- A middle gear in a toy's drive that also lets the controller count wheel travel.
- Datum: shaft centre, x = 0 on the inner thrust face. The outer thrust face is at x 7.0. All mm.
- Shaft: a fixed steel pin, 1.5 across.
- Driven by: 8 teeth, module 0.5, 20°, shift +0.4, at 9.1 centres, x −0.75 to 2.85.
- Drives: 32 teeth, shift −0.3, at 10.6 centres, x 4.05 to 6.45.
- Ratios: 3.5:1 in. This gear turns 9.6 times per wheel turn.
- Optical fork: gap 3 wide, centred at x 1.15. Its tip comes to 3.54 from the shaft's centre, and its beam crosses at 4.7.
- Wanted: travel read to 0.5 mm or finer, at 101 mm per wheel turn.
- 570 rpm; at most 5.4 mN m. Greased and closed in.
- Two per toy: 100,000 a year.

Using the gear itself as the code disc saves a part and a shaft. To read 0.5 mm, a wheel turn of 101 mm needs at least 202 edges. Twelve holes give 24 × 9.6 = 230, or 0.44 mm each.

The holes are 1.2 across on a radius of 4.7. Their pitch there is 2.46, so light and dark last about equally long. They leave 0.9 to the roots of the 28 outer teeth. The wheel is 2 thick and has 0.5 either side in the fork.

The pinion has 10 teeth with shift +0.3. Its tip radius of 3.15 passes the fork's tip by 0.4. Its load is 5.4 / 2.5 = 2.2 N, about 7 MPa at the tooth root.

Acetal runs on steel with little wear, and black keeps the beam from shining through. The length of 6.7 leaves 0.3 of end float, and the bore is 1.6.

The part in CadQuery (millimetres):

```python
"""Encoder gear. z runs outward along the shaft, the brief's x; z = 0 is the gear's inner face, at x = 0.15 with the end float shared equally."""

import math
import cadquery as cq


def sin(degrees):
    return math.sin(math.radians(degrees))


def cos(degrees):
    return math.cos(math.radians(degrees))


def tan(degrees):
    return math.tan(math.radians(degrees))


def toward(start, distance, angle):
    return start[0] + distance * cos(angle), start[1] + distance * sin(angle)


MODULE = 0.5
PRESSURE_ANGLE = 20
STAGES = [(30, 10, 0.3, 38), (32, 10, 0.3, 10), (28, 8, 0.4, -80), (28, 8, 0.4, None)]
SECOND_X = (19.6, 21.6, 26.3)
GEAR_BORE = 1.6
LEAD_IN = 0.3  # the chamfer at the mouth of the bore
ENCODER_HOLES, ENCODER_R, ENCODER_HOLE = 12, 4.7, 1.2


def tip_radius(teeth, shift):
    """The wheels' teeth are a tenth of a module longer than standard, to stay in mesh with the play of their pins."""
    return MODULE * (teeth / 2 + min(1.1 + shift, 1.3))


def teeth_outline(teeth, shift):
    """The first tooth points along +x."""
    pitch = MODULE * teeth / 2
    base, root, tip = pitch * cos(PRESSURE_ANGLE), pitch - MODULE * (1.25 - shift), tip_radius(teeth, shift)

    def half_angle(r):
        involute = lambda angle: math.degrees(math.tan(angle) - angle)
        return (
            math.degrees(MODULE * (math.pi / 4 + shift * tan(PRESSURE_ANGLE)) / pitch)
            + involute(math.radians(PRESSURE_ANGLE))
            - involute(math.acos(min(base / r, 1)))
        )

    def spot(r, way, tooth):
        return toward((0, 0), r, 360 * tooth / teeth + way * half_angle(r))

    start = max(base, root)
    middle = start + 0.45 * (tip - start)
    outline = cq.Workplane("XY").moveTo(*spot(start, -1, 0))
    for k in range(teeth):
        outline = (
            outline.threePointArc(spot(middle, -1, k), spot(tip, -1, k))
            .lineTo(*spot(tip, 1, k))
            .threePointArc(spot(middle, 1, k), spot(start, 1, k))
            .threePointArc(toward((0, 0), root, 360 * (k + 0.5) / teeth), spot(start, -1, k + 1))
        )
    return outline.close()


def wheel_teeth(stage):
    return teeth_outline(STAGES[stage][0], -STAGES[stage][2])


def pinion_teeth(stage):
    return teeth_outline(STAGES[stage][1], STAGES[stage][2])


stage = 2
faces = SECOND_X
holes = ENCODER_HOLES

wheel = wheel_teeth(stage).extrude(faces[1] - faces[0])
pinion = pinion_teeth(stage - 1).extrude(faces[2] - faces[0])

gear = (
    wheel.union(pinion)
    .faces("<Z")
    .workplane(origin=(0, 0, 0))
    .cskHole(GEAR_BORE, GEAR_BORE + 2 * LEAD_IN, 90)
    .polarArray(ENCODER_R, 0, 360, holes)
    .hole(ENCODER_HOLE)
)

result = gear
```
